Behind the moving bridge of an air bearing stage, a flat band of four lines rolls out and back as the carriage travels. We need the tray it rolls in, which also carries cables across to the bridge's far end.

Datum: rear end faces of the bridge's two feet y 0, with +y rearward; the bridge's middle x 0; the granite z 0. The feet are 25 high and have M4 threads in those faces at x ±361, z 12 and 20. Their inner faces are at x ±322, and hose fittings on the right one reach in to x 303.

The carriage passes at y −52. The band is 23 wide, centred on y −23, and is held by two clamp bars, 40 long, at x 15 and 165, each with M3 holes at y −39 and −7. The crossing cables are tied at about z 30.

The bridge floats by only 10 µm, so nothing may hang near the granite. 40 a year.

This is a light guide for lines, so 2 mm aluminium sheet, laser-cut and bent, does it without tooling. 5052 bends without cracking; it is anodised black.

The section is a channel. Its floor lies 3 mm over the granite, a front lip up to z 18 keeps the band in, and a rear wall rises to z 42. The lip's front is at y −48, 4 mm clear of the carriage. The channel is 596 mm long and ends 5 mm short of the hose fittings.

The rear wall runs on past both ends as flat ears, which lie against the feet and take the M4 screws. No separate brackets are needed.

Screw heads under the floor would come close to the granite, so the clamps sit on M3 studs pressed in flush from below. Their holes lie near the bends and are drilled after folding. Five pairs of slots in the rear wall, 125 mm apart, take the cable ties.

The model, in CadQuery:

```python
"""Bridge tray. The rear wall's inside is y = 0; its ears reach behind the feet."""

import cadquery as cq

BOTH = (-1, 1)
CLEARANCE = {3: 3.4, 4: 4.5, 5: 5.5, 6: 6.6, 10: 11}
CLINCH_STUD_D = 3
BRIDGE_L = 740
BRIDGE_LOW_H = 25
FOOT_W = 48
FOOT_REAR = 186  # the tail carries hose ports and cable tray
FOOT_X = (BRIDGE_L - FOOT_W) / 2
FOOT_AIR_X = 15
LOOP_Y = 163
TRAY_CLAMPS = (15, 165)
CLAMP = (40, 23.5, 16)
SHEET, TRAY_L, TRAY_FRONT, TRAY_H, TRAY_LIP_H, TRAY_WALL_H = 2, 596, 138, 3, 18, 42
TRAY_SCREW_H = (12, 20)
TRAY_TIES = (-250, -125, 0, 125, 250)
TRAY_TIE_H = 30
TRAY_EAR_H, TIE_SLOT, TIE_BRIDGE, SHEET_R = 7.5, (7, 2.5), 10, 2

TRAY_FRONT_Y = TRAY_FRONT - FOOT_REAR
BEND_R = 2 * SHEET  # outside; the inside radius is one thickness

# the folded sheet: down the lip, along the underside, up the wall and back along the inside
tray = (
    cq.Workplane("YZ", origin=(-TRAY_L / 2, 0, 0))
    .moveTo(TRAY_FRONT_Y, TRAY_LIP_H)
    .lineTo(TRAY_FRONT_Y, TRAY_H + BEND_R)
    .tangentArcPoint((BEND_R, -BEND_R))
    .lineTo(SHEET - BEND_R, TRAY_H)
    .tangentArcPoint((BEND_R, BEND_R))
    .lineTo(SHEET, TRAY_WALL_H)
    .lineTo(0, TRAY_WALL_H)
    .lineTo(0, TRAY_H + BEND_R)
    .tangentArcPoint((-SHEET, -SHEET))
    .lineTo(TRAY_FRONT_Y + BEND_R, TRAY_H + SHEET)
    .tangentArcPoint((-SHEET, SHEET))
    .lineTo(TRAY_FRONT_Y + SHEET, TRAY_LIP_H)
    .close()
    .extrude(TRAY_L)
)

ears = cq.Workplane("XY").box(BRIDGE_L, SHEET, BRIDGE_LOW_H - TRAY_EAR_H).translate((0, SHEET / 2, (TRAY_EAR_H + BRIDGE_LOW_H) / 2))
tray = tray.union(ears)

# the sheet's corners, except where the ears' undersides meet the wall
tray = (
    tray.edges("|Y")
    .filter(lambda edge: abs(edge.Length() - SHEET) < 0.01)
    .filter(lambda edge: edge.Center().z > TRAY_EAR_H + 0.01 or abs(edge.Center().x) > TRAY_L / 2 + 0.01)
    .fillet(SHEET_R)
)

screws = (
    cq.Workplane("XZ")
    .pushPoints([(side * (FOOT_X + FOOT_AIR_X), h) for side in BOTH for h in TRAY_SCREW_H])
    .circle(CLEARANCE[4] / 2)
    .extrude(-SHEET)
)
studs = (  # flush studs, as the granite lies close below
    cq.Workplane("XY", origin=(0, 0, TRAY_H))
    .pushPoints([(x, LOOP_Y - FOOT_REAR + j * CLAMP[2]) for x in TRAY_CLAMPS for j in BOTH])
    .circle(CLINCH_STUD_D / 2)
    .extrude(SHEET)
)
slots = (  # slots for cable ties
    cq.Workplane("XZ")
    .pushPoints([(x, TRAY_TIE_H + k * TIE_BRIDGE / 2) for x in TRAY_TIES for k in BOTH])
    .slot2D(*TIE_SLOT)
    .extrude(-SHEET)
)

result = tray.cut(screws).cut(studs).cut(slots)
```
